- What it does: closes the front half of the camera column on an indoor robot. The column's core, 80 mm square with its middle at x = 0, y = 5, carries the load; this piece hides it and takes knocks.
- Datum: underside of the column's foot plate, on the seam with the rear cover; x right, y forward, z up, mm.
- Foot plate, z = 0 to 15, and cap step, z = 808 to 819: both 186 wide, their front a shallow vee with its apex at y = 105, sides falling back 14, nose R248 and corners R33. Above the step the cap is 190 wide.
- M4 threads in both sides of foot and cap, at y = 35, z = 7.5 and 813.5.
- A blanking plug for a 12 mm hole in 2 mm sheet, right side as seen from the front, y = 22, z = 773.
- The cover comes off from the front, once the deck covers are off: they close round it at z = 27 to 30 with a gap of 1 mm, and hide the lower screws.
- 50 a year.

A cover that must pull off forward can only be a channel, open at the back. I cut it from 2 mm 5052-H32 and roll it to the plates' shape: a nose of R250 and two corners of R35.

Outside it is 190 mm wide, so it lies on foot and cap step and ends flush with the cap above. It runs from z = 0.5 to 819. The half millimetre at the foot keeps it off the deck, and it stops 0.25 mm short of the seam, half the gap between the covers.

Only four screws hold it, two per side, at the very ends. Between them some 800 mm of sheet is free. The rolled corners keep the front stiff there, but not the two edges at the seam, which stand 62 mm past the corners with nothing behind them: left plain, one bends in by about 4 mm under a push of 100 N halfway up. So I fold a lip 40 mm wide inward along each, from z = 30 to 800. With 30 mm of the side it makes an angle with I = 22,600 mm4, which over the 793 mm between foot and cap step gives way by 100 x 793^3 / (48 x 70,000 x 22,600) = 0.7 mm. The lips pass between foot and cap step, and 15 mm clear of the core, so the cover still pulls off forward. They are folded first, and the sheet is rolled between them. Their bends round the cover's edge at the seam to R4, and a 2 mm slit frees each end of a lip; the upper slits show, just under the cap. An extrusion would do the same job, but needs a die of its own for fifty pieces a year. The plug's 12 mm hole is cut in the flat with the others.

The part in CadQuery (millimetres):

```python
"""Front column cover, drawn in the robot's axes: x to the right as seen from the front, y to the rear, z up. The brief's datum lies at y = 345, z = 415."""

import math
import cadquery as cq

CLEAR = {2: 2.4, 2.5: 2.9, 3: 3.4, 4: 4.5, 5: 5.5, 6: 6.6, 8: 9.0}
EDGE_BREAK = 0.25  # on cut sheet that a hand can meet
SKIN = 2
SEAM = 0.5
DECK_PLATE_Z = 403
DECK_PLATE_T = 12
DECK_PLATE_TOP = DECK_PLATE_Z + DECK_PLATE_T
COLUMN_W, COLUMN_Y, COLUMN_SHOULDER, COLUMN_SEAM, COLUMN_TOP = 95, (238, 415), 14, 345, 1243  # half width; nose and back; how far the front falls back at the sides
COLUMN_RADII = (250, 35, 18)  # nose, front corners, rear corners
COLUMN_FOOT_T = 15
COLUMN_CAP_T = 20
COLUMN_CAP_STEP = 11
COVER_SCREW_Y = (310, 375)
COLUMN_PLUG, COLUMN_PLUG_AT = 12, (COLUMN_W, 323, 1188)  # a blanked hole in the right side
COVER_SCREW_Z = (DECK_PLATE_TOP + COLUMN_FOOT_T / 2, COLUMN_TOP - COLUMN_CAP_T + COLUMN_CAP_STEP / 2)
LIP, LIP_Z, LIP_R = 40, (445, 1215), 4  # stiffens each seam edge, between foot and cap: width, lower and upper end, outer bend radius


def outline(points):
    """A flat face through points (u, v) or (u, v, corner radius)."""
    corners = [p[:2] for p in points]
    sketch = cq.Sketch().polygon([*corners, corners[0]])
    for u, v, *radius in points:
        if radius:
            sketch = sketch.vertices(cq.selectors.NearestToPointSelector((u, v, 0))).fillet(radius[0]).reset()
    return sketch


seam = COLUMN_SEAM - SEAM / 2


def column_path(inset=0.0):
    """Corners (x, y, radius) of the front cover's section, from its left seam edge round the nose to the right one."""
    slope, x = COLUMN_SHOULDER / COLUMN_W, COLUMN_W - inset
    nose, front = COLUMN_RADII[0] - inset, COLUMN_RADII[1] - inset
    y = COLUMN_Y[0] + inset * math.hypot(1, slope)
    return [(-x, seam), (-x, y + x * slope, front), (0, y, nose), (x, y + x * slope, front), (x, seam)]


def lip_path(inset=0.0):
    """From the right side of the front cover round its seam edge, and in toward the core."""
    x, y = COLUMN_W - inset, seam - inset
    return [(x, seam - 2 * LIP_R), (x, y, LIP_R - inset), (COLUMN_W - LIP, y)]


low = DECK_PLATE_TOP + SEAM
cover = (
    cq.Workplane("XY", origin=(0, 0, low))
    .placeSketch(outline(column_path() + column_path(SKIN)[::-1]))
    .extrude(COLUMN_TOP - COLUMN_CAP_T + COLUMN_CAP_STEP - low)
)
screws = (
    cq.Workplane("YZ", origin=(-COLUMN_W - 1, 0, 0))
    .pushPoints([(COVER_SCREW_Y[0], z) for z in COVER_SCREW_Z])
    .circle(CLEAR[4] / 2)
    .extrude(2 * COLUMN_W + 2)
)
plug = cq.Workplane("YZ", origin=COLUMN_PLUG_AT).circle(COLUMN_PLUG / 2).extrude(-SKIN)
cover = cover.cut(screws).cut(plug)

# The plain edges make way for the lips, with a slit at each end of a bend
length = LIP_Z[1] - LIP_Z[0]
y0, y1 = seam - LIP_R - 1.5, COLUMN_SEAM + 1
cover = cover.cut(
    cq.Workplane("XY", origin=(0, y0, sum(LIP_Z) / 2))
    .box(2 * (COLUMN_W + 1), y1 - y0, length + 2 * SKIN, centered=(True, False, True))
)
lip = (
    cq.Workplane("XY", origin=(0, 0, LIP_Z[0]))
    .placeSketch(outline(lip_path() + lip_path(SKIN)[::-1]))
    .extrude(length)
)
cover = cover.union(lip).union(lip.mirror("YZ"))

# Breaks the cut edges on both faces of the sheet, but for the holes that screws and buttons fill.
# The flat blank is too large to tumble, and is brushed.
level_rims = cover.faces("|Z").edges().filter(lambda e: abs(e.Length() - SKIN) > 0.01)
upright_rims = cover.edges("|Z").filter(
    lambda e: e.Length() < LIP_Z[0] - low or abs(abs(e.Center().x) - (COLUMN_W - LIP)) < 0.01
)
cover = cover.newObject(level_rims.vals() + upright_rims.vals()).chamfer(EDGE_BREAK)

result = cover
```
